A pool-cleaning robot's flooded body needs a lower half that collects dirt and carries the running gear. From a datum on the pool floor under the pod's axis (x forward, z up), it meets the upper half at z 65 on a rounded 270 × 240 mm outline (x −127.5 to 142.5) and seats a 2.5 mm filter frame there; a 112 mm pod hangs in the middle down to z 22. It holds 4 mm pins for 50 mm rear wheels (x −98, z 25), 14 mm rollers (59.5, ±74, 8.7) and an upright steering fork (x 87, top z 58.3, wheel at x 116.5), a wear plate under the fork, two 70 mm weights 22.2 mm square, two inlet flaps, a 130 × 2 mm wiper, four drain valves with 4 mm stems and 26 mm meshes, and two side latches on 3 mm pins (y ±110.7, z 70.5) that pull 40 N each. We need 30,000 a year.

So many seats in one piece, 30,000 times a year, call for injection moulding. ABS suits the large, visible 3 mm walls. The cavity forms the outside and the core the inside, so nearly everything stands upright with draft. Only the cross holes for the axles and latch pins need slides.

- A round well, its wall 2 mm thick at the top, keeps dirt away from the pod.
- Each inlet is a chimney up to z 33 with its flap on top, so dirt that has settled lies below the mouth. Its lips reach down to z 5, close to the dirt.
- The axle seats are 3.95 mm for a press fit on 4 mm pins. They are blind, so the pins stop where the wheels still have end play.
- The wiper's groove is 1.65 mm wide at its mouth and grips the 2 mm strip.
- The weights lie in pockets with 0.6 mm of clearance.
- The latch ears run down the wall as ribs, which carry the pull into the side.

The part in CadQuery (millimetres):

```python
"""Tray."""

import math
import cadquery as cq

DRAFT = 1
WALL = 3
THIN = 2
SEAM_Z, FLOOR_Z = 65, 16.5
PLAN = [(142.5, 0, 5, 13, 88, 77), (138, 34, 4.5, 12, 86, 76), (127, 60, 4, 11, 83, 76), (113.5, 81, 4.5, 9.5, 89, 79), (96.5, 97.5, 6, 7.5, 95, 84),
        (78, 106, 8, 6.5, 100.5, 90), (48.5, 115, 9.5, 6.5, 105.5, 96), (0, 120, 9.5, 6.5, 109, 100), (-49, 115.5, 9, 6.5, 105, 95), (-78, 108.5, 6, 5.5, 97, 87),
        (-99.5, 100.5, 3, 5, 88, 78), (-116.5, 82.5, 2.5, 4.5, 84, 75), (-125, 47, 2.5, 5.5, 87, 76), (-127.5, 0, 2.5, 6.5, 90, 78)]
FLOOR_ROUND = 4.5
LATCH_X = -4
LATCH_W = 123
RECESS_Y, RECESS_R, RECESS_ROUND = 104.5, 300, 4
LATCH_PIVOT = (110.7, 70.5)
EAR_X = 28
EAR_T = 4
EAR_R = 3.4
EAR_FOOT_Z = 36
HINGE_D = 3
CLICK_X = (25.05, 25.8)
CLICK_Y = 106.2
CLICK_BEAD = 1.5
WHEEL_D = 50
AXLE_D = 4
AXLE_PLAY = 0.3
AXLE_Z, AXLE_SEAT = WHEEL_D / 2, AXLE_D - 0.05
FRONT_X, REAR_X = 116.5, -98
NOTCH_W, NOTCH_Z = 31, 50
TRAIL = 29.5
KINGPIN_D = 4
KINGPIN_Z = (14.8, 58.3)
KINGPIN_X = FRONT_X - TRAIL
NOSE_WELL_X, NOSE_WELL_Z = (82.3, 136), 54.5
REAR_WELL_Y, REAR_WELL = 63, [(60, 27.5), (76.5, 27.5), (92, 12.5), (115, 12.5)]  # y, radius
REAR_SEAT = 85.6
ROLLER_AT = (59.5, 74, 8.7)
ROLLER_W = 7
ROLLER_EARS = ((67, 70), (54.2, 60))
SHORT_AXLE, LONG_AXLE = 22, 35
FLUTES, FLUTE_Z = [(114, 67), (121, 54), (126, 41.5)], 28.5  # nose and side of each skid, height of the slot beside it
NOSE_PLATE_W, NOSE_PLATE_Z, NOSE_PLATE_X, NOSE_SCREWS = 66, 27.5, (80, 112), [(104, 26), (104, -26)]
NOSE_CONE = (123.6, 180, 23)  # x at z = 10, radius, lean
INLET_X, INLET_W, INLET_Z, INLET_WALL, LIP_Z = 73, 7, 33, 2.5, 5  # the water sweeps under the lips at 0.25 m/s
INLETS = {1: (128, (-58, -20, 20, 58)), -1: (100, (-32, 32))}  # front and rear: length, y of the flap's screws
FLAP_SCREW_X = 64.8
BAR_W = 7
STRIP_L, STRIP_T, STRIP_GRIP, STRIP_GROOVE = 130, 2, 6, 1.65  # the groove squeezes the strip by 20 %
DRAINS = [(x, side * y) for x, y in ((-52, 78), (-99, 24)) for side in (1, -1)]  # they empty the lifted robot in 15 s
DRAIN_STEM = 4
DRAIN_HOLES = 6
DRAIN_HOLE = 6
DRAIN_R = 7.7
SCREEN_D, SCREEN_Z = 26, 24.5  # a mesh on a collar over each drain keeps the dirt in
BALLAST_Y, BALLAST_A, BALLAST_L, BALLAST_Z = 78, 22.225, 70, 44.5  # 7/8 inch square bar
WELL_R = 57
FILTER_T = 2.5
FILTER_SEAT = 1.5
PILOT = 2.3
BOSS_D = 6.5
FLAP_SCREWS = [(end * FLAP_SCREW_X, y) for end, (_, ys) in INLETS.items() for y in ys]
LATCH_PLACES = [cq.Location((LATCH_X, 0, 0), (0, 0, a)) for a in (0, 180)]  # latch features are drawn for the side at -y
TAN = math.tan(math.radians(DRAFT))


def level(z):
    return cq.Workplane("XY", origin=(0, 0, z))


def lofted(wires, ruled=True):
    """A solid through the wires."""
    return cq.Workplane(obj=cq.Solid.makeLoft(wires, ruled))


def posts(spots, d, z0, z1, draft=DRAFT):
    """Round bosses or holes, d across at z0 and narrowing toward z1; a negative draft widens them."""
    high = abs(z1 - z0)
    r0, r1 = d / 2, d / 2 - high * math.tan(math.radians(draft))
    way = cq.Vector(0, 0, z1 - z0)
    return cq.Workplane("XY").newObject([cq.Solid.makeCone(r0, r1, high, cq.Vector(x, y, z0), way) for x, y in spots])


def pilots(spots, d, z0, z1):
    """Cored holes for tapping screws, d across at half their depth."""
    return posts(spots, d + abs(z1 - z0) * math.tan(math.radians(0.6)), z0, z1, 0.6)


def bore(d, mouth, floor, lead=0.5):
    """A hole with a lead-in chamfer."""
    mouth = cq.Vector(*mouth)
    way = cq.Vector(*floor) - mouth
    hole = cq.Solid.makeCylinder(d / 2, way.Length, mouth, way)
    return cq.Workplane(obj=hole).union(cq.Workplane(obj=cq.Solid.makeCone(d / 2 + lead + 0.2, d / 2, lead + 0.2, mouth - way.normalized() * 0.2, way)))


def block_outline(x0, x1, y0, y1, z, r):
    if not r:
        return cq.Wire.makePolygon([cq.Vector(x, y, z) for x, y in ((x0, y0), (x1, y0), (x1, y1), (x0, y1))], close=True)
    k = r * (1 - math.sqrt(0.5))
    return (
        level(z)
        .moveTo(x0 + r, y0)
        .lineTo(x1 - r, y0)
        .threePointArc((x1 - k, y0 + k), (x1, y0 + r))
        .lineTo(x1, y1 - r)
        .threePointArc((x1 - k, y1 - k), (x1 - r, y1))
        .lineTo(x0 + r, y1)
        .threePointArc((x0 + k, y1 - k), (x0, y1 - r))
        .lineTo(x0, y0 + r)
        .threePointArc((x0 + k, y0 + k), (x0 + r, y0))
        .close()
        .val()
    )


def slab(xs, ys, z0, z1, draft=0.0, r=0.0):
    """A block over the ranges xs and ys at z0, narrowing toward z1; a negative draft widens it."""
    d = abs(z1 - z0) * math.tan(math.radians(draft))
    return lofted([block_outline(*xs, *ys, z0, r), block_outline(xs[0] + d, xs[1] - d, ys[0] + d, ys[1] - d, z1, r - d if r else 0)])


def span(width, middle=0.0):
    return middle - width / 2, middle + width / 2


def group(*parts):
    return cq.Workplane("XY").newObject([s for part in parts for s in part.vals()])


def both_sides(*parts):
    shapes = group(*parts).vals()
    return cq.Workplane("XY").newObject(shapes + [s.mirror("XZ") for s in shapes])


def both_ends(*parts):
    shapes = group(*parts).vals()
    return cq.Workplane("XY").newObject(shapes + [s.mirror("YZ") for s in shapes])


def at_latches(*parts):
    return cq.Workplane("XY").newObject([s.moved(place) for place in LATCH_PLACES for s in group(*parts).vals()])


ROWS = PLAN[7:] + [(x, -y, *rest) for x, y, *rest in PLAN[-2:0:-1]] + PLAN[:7]  # once round, from the left side
SPOTS = [cq.Vector(x, y, 0) for x, y, *_ in ROWS]
RUN = [0.0]
for a, b in zip(SPOTS, SPOTS[1:] + SPOTS[:1]):
    RUN.append(RUN[-1] + (b - a).Length)


def ring(points):
    return cq.Wire.assembleEdges([cq.Edge.makeSpline(list(points), periodic=True, parameters=RUN)])


RIM = ring(SPOTS).Edges()[0]
INWARD = [cq.Vector(0, 0, 1).cross(RIM.tangentAt(t, mode="parameter")) for t in RUN[:-1]]


def tray_wall(sink=0.0):
    """The wall bulges toward the seam and rounds into the floor."""
    reach, top = FLOOR_ROUND - sink * 0.8, SEAM_Z + 0.5 * bool(sink)
    foot = FLOOR_Z + sink

    def wall(z):
        t = (SEAM_Z - z) / (SEAM_Z - FLOOR_Z)
        return [spot + inward * (sink * 1.03 + row[3] * (0.2 * t + 0.8 * t * t)) + cq.Vector(0, 0, z)
                for spot, inward, row in zip(SPOTS, INWARD, ROWS)]

    def rounding(v):
        return [corner * (1 - v * v) + above * (v * v) + inward * (reach * (1 - v) ** 2)
                for corner, above, inward in zip(wall(foot), wall(foot + reach), INWARD)]

    steps = [i / 6 for i in range(7)]
    lower = lofted([ring(rounding(v)) for v in steps], ruled=False)
    upper = lofted([ring(wall(foot + reach + v * (top - foot - reach))) for v in steps], ruled=False)
    return lower.union(upper)


def upright_edge(y, half, lean, inward):
    """Half a section of a wall that leans from the seam and is rounded at the floor."""
    def at(z, back=0.0):
        return half + (z - SEAM_Z) * lean - back * inward, z
    return (
        cq.Workplane("XZ", origin=(0, y, 0))
        .moveTo(*at(FLOOR_Z + 5))
        .threePointArc(at(FLOOR_Z + 1.8, 0.9), at(FLOOR_Z - 0.4, 3.5))
        .lineTo(*at(10, 3.5))
        .lineTo(0, 10)
        .lineTo(0, 130)
        .lineTo(*at(130))
        .close()
    )


def recess_back(sink=0.0):
    """What stays behind a latch: its face leans outward as it rises."""
    return upright_edge(RECESS_R - RECESS_Y, RECESS_R - sink, TAN, 1).revolve(360, (0, 0, 0), (0, 1, 0))


def recess(sink=0.0):
    half = upright_edge(-80, LATCH_W / 2 + 0.65 + sink, -TAN * 0.7, -1).extrude(60)
    return half.union(half.mirror("YZ")).cut(recess_back(sink))


def recess_outline(z):
    """The recess at the height z, with rounded corners."""
    flare = (SEAM_Z - z) * TAN
    r = RECESS_ROUND + flare
    x, y0 = LATCH_W / 2 + 0.65 - RECESS_ROUND, -135  # the corners' centres
    middle = RECESS_R - RECESS_Y
    y1 = middle - math.sqrt((RECESS_R + RECESS_ROUND) ** 2 - x * x)
    a = math.atan2(middle - y1, -x)

    def corner(side, y, angle):
        return side * (x + r * math.cos(angle)), y + r * math.sin(angle)

    return (
        level(z)
        .moveTo(-x, y0 - r)
        .lineTo(x, y0 - r)
        .threePointArc(corner(1, y0, -math.pi / 4), (x + r, y0))
        .lineTo(x + r, y1)
        .threePointArc(corner(1, y1, a / 2), corner(1, y1, a))
        .threePointArc((0, middle - RECESS_R + flare), corner(-1, y1, a))
        .threePointArc(corner(-1, y1, a / 2), (-x - r, y1))
        .lineTo(-x - r, y0)
        .threePointArc(corner(-1, y0, -math.pi / 4), (-x, y0 - r))
        .close()
        .val()
    )


def blended_recess():
    """The tray's recess, rounded in its corners and into the floor."""
    foot = FLOOR_Z - 0.6
    return (
        lofted([recess_outline(foot), recess_outline(SEAM_Z + 1)])
        .union(slab(span(LATCH_W + 20), (-150, -80), foot - 2, foot))
        .edges(cq.selectors.BoxSelector((-70, -145, foot - 0.5), (70, -85, foot + 0.5), boundingbox=True))
        .fillet(5)
    )


def rear_well(sink):
    sections = []
    flare = math.radians(4)
    for y, r in REAR_WELL:
        r, y = r + sink, -y + (WALL if y < REAR_WELL_Y else -sink * 0.4)
        half, z = r * math.cos(flare), AXLE_Z + r * math.sin(flare)
        foot = half + (z - 10) * math.tan(flare)
        sections.append(
            cq.Workplane("XZ", origin=(0, y, 0))
            .moveTo(REAR_X - half, z)
            .threePointArc((REAR_X, AXLE_Z + r), (REAR_X + half, z))
            .lineTo(REAR_X + foot, 10)
            .lineTo(REAR_X - foot, 10)
            .close()
            .val()
        )
    return lofted(sections).intersect(slab((-150, -50), (-130, sink - REAR_WELL_Y + 0.3), 8, 70, DRAFT))


def nose_cone(sink):
    """The face behind the nose plate's aprons."""
    tip, r, lean = NOSE_CONE
    cone = posts([(tip - r, 0)], 2 * (r - sink / math.cos(math.radians(lean))), 10, 40, -lean)
    return cone.rotate((tip - r, 0, 0), (tip - r, 0, 1), 180)


def nose_well(sink):
    well = slab((NOSE_WELL_X[0] - sink, NOSE_WELL_X[1] + 5 * sink), span(NOTCH_W + 2 * sink), NOSE_WELL_Z + sink * 0.85, 10, -DRAFT)
    if not sink:
        notch = slab((FRONT_X, 160), span(NOTCH_W + 2 * (NOSE_WELL_Z - NOTCH_Z) * TAN), NOTCH_Z, 10, -DRAFT)
        well = well.union(notch.edges("|X").edges(">Z").fillet(2))
    return well


def flute(x, y, sink):
    """A mouth in the lower front edge, beside a skid; its roof falls toward the rear."""
    points = [(y, 12), (y + 0.3, FLUTE_Z), (y + 3.3, FLUTE_Z), (y + 4, FLUTE_Z - 3.5), (y + 10.3, FLUTE_Z - 7), (y + 10.6, 12)]
    if sink:
        points = [(v + out * sink, z + up * sink) for (v, z), (out, up) in zip(points, ((-1, 0), (-1, 1), (0.8, 1), (0.8, 0.7), (1, 0.6), (1, 0)))]
    mouth = cq.Workplane("YZ", origin=(x - 22, 0, 0)).polyline([(-v, z) for v, z in points]).close().extrude(50)
    if not sink:
        mouth = mouth.edges("|X").filter(lambda e: e.Center().z > 20).fillet(1.3)
    ramp = [(u - sink * 0.7, z + sink * 0.7) for u, z in ((x - 19, 11), (x - 1, 33), (x + 25, 33), (x + 25, 11))]
    return mouth.intersect(cq.Workplane("XZ", origin=(0, 10 - y, 0)).polyline(ramp).close().extrude(35))


def tray_body(sink=0.0):
    seat = slab((NOSE_PLATE_X[1] - sink, 160), span(NOSE_PLATE_W + 0.6 + 2 * sink), NOSE_PLATE_Z + 0.3 + sink, 15, -DRAFT)
    body = (
        tray_wall(sink)
        .cut(at_latches(recess(sink) if sink else blended_recess()))
        .cut(both_sides(rear_well(sink)))
        .cut(seat.cut(nose_cone(0.2 + sink)))
        .cut(nose_well(sink))
    )
    for x, y in FLUTES:
        body = body.cut(both_sides(flute(x, y, sink)))
    return body


def seam_plate(inset, z, high):
    """The outline at the seam, with both latch recesses."""
    back = level(z).center(0, RECESS_R - RECESS_Y).circle(RECESS_R - inset).extrude(high)
    notch = level(z).center(0, -120).rect(LATCH_W + 1.3 + 2 * inset, 70).extrude(high).cut(back)
    rim = ring(p + n * inset + cq.Vector(0, 0, z) for p, n in zip(SPOTS, INWARD))
    plate = cq.Solid.extrudeLinear(cq.Face.makeFromWires(rim), cq.Vector(0, 0, high))
    return cq.Workplane(obj=plate).cut(at_latches(notch))


def click_bead(z):
    """The bead's outline at the height z."""
    d = (SEAM_Z - z) * math.tan(math.radians(0.6))
    slope = (2.7 - 0.4) / CLICK_BEAD
    x0, x1 = d, CLICK_BEAD - d
    y0, y1 = (0.4 + slope * x - d * math.hypot(1, slope) for x in (x0, x1))
    return cq.Wire.makePolygon([cq.Vector(CLICK_X[0] + x, y - CLICK_Y, z) for x, y in ((x0, y0), (x0, -y0), (x1, -y1), (x1, y1))], close=True)


def latch_ears():
    """Each carries a hinge pin, and runs down the wall as a rib with the bead that the latch clicks behind"""
    y, z = LATCH_PIVOT
    rib = [(0.02 - y - EAR_R, z), (-y - EAR_R - 0.2, SEAM_Z), (-CLICK_Y - 2.5, EAR_FOOT_Z), (2.9 - RECESS_Y, EAR_FOOT_Z), (1.9 - RECESS_Y, SEAM_Z), (0.2 - RECESS_Y, SEAM_Z),
           (-RECESS_Y, z - 3), (2.6 - y, z + 2.15)]
    sides = slab(span(EAR_T, EAR_X), (-130, -90), SEAM_Z, 30, 0.6).union(slab(span(EAR_T, EAR_X), (-130, -90), SEAM_Z, z + 5, 0.6))
    eye = cq.Workplane("YZ", origin=(EAR_X, 0, 0)).center(-y, z).circle(EAR_R).extrude(EAR_T, both=True)
    ear = (
        cq.Workplane("YZ", origin=(EAR_X, 0, 0))
        .polyline(rib)
        .close()
        .extrude(EAR_T, both=True)
        .union(eye)
        .intersect(sides)
        .union(lofted([click_bead(SEAM_Z), click_bead(EAR_FOOT_Z)]))
        .cut(ear_bore())
    )
    return both_ends(ear)


def ear_bore():
    y, z = LATCH_PIVOT
    return bore(HINGE_D + 0.2, (EAR_X + EAR_T / 2, -y, z), (EAR_X - EAR_T / 2 - 0.5, -y, z))


def skid(x, y):
    return (
        cq.Workplane("XZ", origin=(0, 1 - y, 0))
        .moveTo(x - 22, FLOOR_Z + 1)
        .threePointArc((x - 9, FLOOR_Z - 1), (x + 1, 24))
        .lineTo(x - 3, 24.5)
        .lineTo(x - 9, 21)
        .close()
        .extrude(1.2, both=True)
        .intersect(slab((x - 30, x + 10), span(2.4, 1 - y), 25, 12, 1.5))
    )


def roller_ear(inner, outer):
    x, _, z = ROLLER_AT
    eye = cq.Workplane("XZ", origin=(0, -inner, 0)).center(x, z).circle(4.5).extrude(outer - inner)
    return (
        cq.Workplane("XZ", origin=(0, -inner, 0))
        .polyline([(x - 4.4, z - 0.8), (x + 4.4, z - 0.8), (x + 6.5, FLOOR_Z + 1), (x - 6.5, FLOOR_Z + 1)])
        .close()
        .extrude(outer - inner)
        .union(eye)
        .intersect(slab(span(20, x), (-outer, -inner), FLOOR_Z + 1, 0, 0.6))
    )


def axle_bores():
    """Blind press seats of the rear and roller axles; their floors stop the pins where the wheels still have end play."""
    x, y, z = ROLLER_AT
    return [bore(AXLE_SEAT, (REAR_X, -REAR_WELL_Y, AXLE_Z), (REAR_X, LONG_AXLE - REAR_SEAT - AXLE_PLAY, AXLE_Z), 0.6),
            bore(AXLE_SEAT, (x, -ROLLER_EARS[0][1], z), (x, SHORT_AXLE - y - ROLLER_W / 2 - AXLE_PLAY, z))]


def make_tray():
    floor = FLOOR_Z + WALL
    room = (
        tray_body(WALL)
        .union(seam_plate(FILTER_SEAT, SEAM_Z - FILTER_T, FILTER_T + 1))  # the filter's seat
        .cut(posts([(KINGPIN_X, 0)], 9, KINGPIN_Z[1] + THIN, NOSE_WELL_Z, -DRAFT))
    )
    tray = tray_body().cut(room)
    tray = tray.union(posts([(0, 0)], 2 * (WELL_R + THIN), SEAM_Z - FILTER_T, floor - 1, -0.7))  # the pod's well
    gusset = slab((WELL_R + 0.5, 90), span(THIN + 0.4), floor - 1, SEAM_Z, 0.6).intersect(
        cq.Workplane(obj=cq.Solid.makeCone(WELL_R + 23, WELL_R + 1, 36, cq.Vector(0, 0, floor - 1))))
    tray = tray.union(group(*[gusset.rotate((0, 0, 0), (0, 0, 1), a) for a in range(45, 360, 90)]))
    tray = tray.cut(posts([(0, 0)], 2 * WELL_R, SEAM_Z - FILTER_T, floor, 0.7))
    for end, (length, _) in INLETS.items():
        x = end * INLET_X
        tray = (
            tray.union(slab(span(INLET_W + 2 * INLET_WALL, x), span(length + 2 * INLET_WALL), INLET_Z, floor - 1, -DRAFT, 4))
            .union(slab(span(INLET_W + 2 * THIN, x), span(length + 2 * THIN), LIP_Z, FLOOR_Z + 1, -DRAFT, 4))
            .cut(slab(span(INLET_W, x), span(length), FLOOR_Z + 1.5, INLET_Z + 1, -DRAFT, 2))
            .cut(slab(span(INLET_W, x), span(length), FLOOR_Z + 1.5, LIP_Z - 1, -DRAFT, 2))
        )
    tray = tray.union(group(posts(FLAP_SCREWS, BAR_W, INLET_Z, floor - 1, -DRAFT), posts(NOSE_SCREWS, BOSS_D, FLOOR_Z + 10.5, floor - 1, -DRAFT)))
    tray = tray.union(both_sides(ballast_pocket(), slab(span(9, REAR_X), (1 - REAR_WELL_Y, LONG_AXLE - REAR_SEAT + 3), AXLE_Z + 4.5, floor - 1, -DRAFT)))
    tray = tray.cut(both_sides(slab(span(4, REAR_X), (WALL - REAR_WELL_Y, LONG_AXLE - REAR_SEAT), AXLE_Z - 4.4, FLOOR_Z - 1, -DRAFT, 1)))  # cores the axles' bosses
    groove = slab(span(STRIP_GROOVE), span(STRIP_L + 0.2), FLOOR_Z - STRIP_GRIP, FLOOR_Z + 2, 0.6)
    tray = tray.union(slab(span(STRIP_T + 2 * THIN), span(STRIP_L + 2 * THIN), FLOOR_Z - STRIP_GRIP, FLOOR_Z + 1, -0.6, 2).cut(groove))
    tray = tray.union(both_sides(*[skid(x, y) for x, y in FLUTES], *[roller_ear(*ys) for ys in ROLLER_EARS]))
    tray = tray.union(at_latches(latch_ears()))
    tray = tray.cut(group(pilots(FLAP_SCREWS, PILOT, INLET_Z, floor + 1), pilots(NOSE_SCREWS, PILOT, FLOOR_Z, FLOOR_Z + 8.5)))
    tray = tray.cut(group(kingpin_bore(NOSE_WELL_Z, KINGPIN_Z[1]), both_sides(*axle_bores())))
    tray = tray.union(posts(DRAINS, SCREEN_D, SCREEN_Z, floor - 1, -DRAFT))
    tray = tray.cut(posts(DRAINS, SCREEN_D - 3.6, SCREEN_Z, floor))
    turns = [2 * math.pi * i / DRAIN_HOLES for i in range(DRAIN_HOLES)]
    holes = [(x + DRAIN_R * math.cos(a), y + DRAIN_R * math.sin(a)) for x, y in DRAINS for a in turns]
    stems = level(FLOOR_Z).pushPoints(DRAINS).circle(DRAIN_STEM / 2).extrude(WALL)
    return tray.cut(stems).cut(level(FLOOR_Z).pushPoints(holes).circle(DRAIN_HOLE / 2).extrude(WALL))


def kingpin_bore(mouth, floor):
    return bore(KINGPIN_D + 0.2, (KINGPIN_X, 0, mouth), (KINGPIN_X, 0, floor))


def ballast_pocket():
    inner = [span(BALLAST_L + 0.6), span(BALLAST_A + 0.6, BALLAST_Y)]
    outer = [span(BALLAST_L + 5), span(BALLAST_A + 5, BALLAST_Y)]
    return slab(*outer, BALLAST_Z, FLOOR_Z + WALL - 1, -0.6, 2).cut(slab(*inner, FLOOR_Z + WALL, BALLAST_Z + 1, -0.6))


result = make_tray()
```
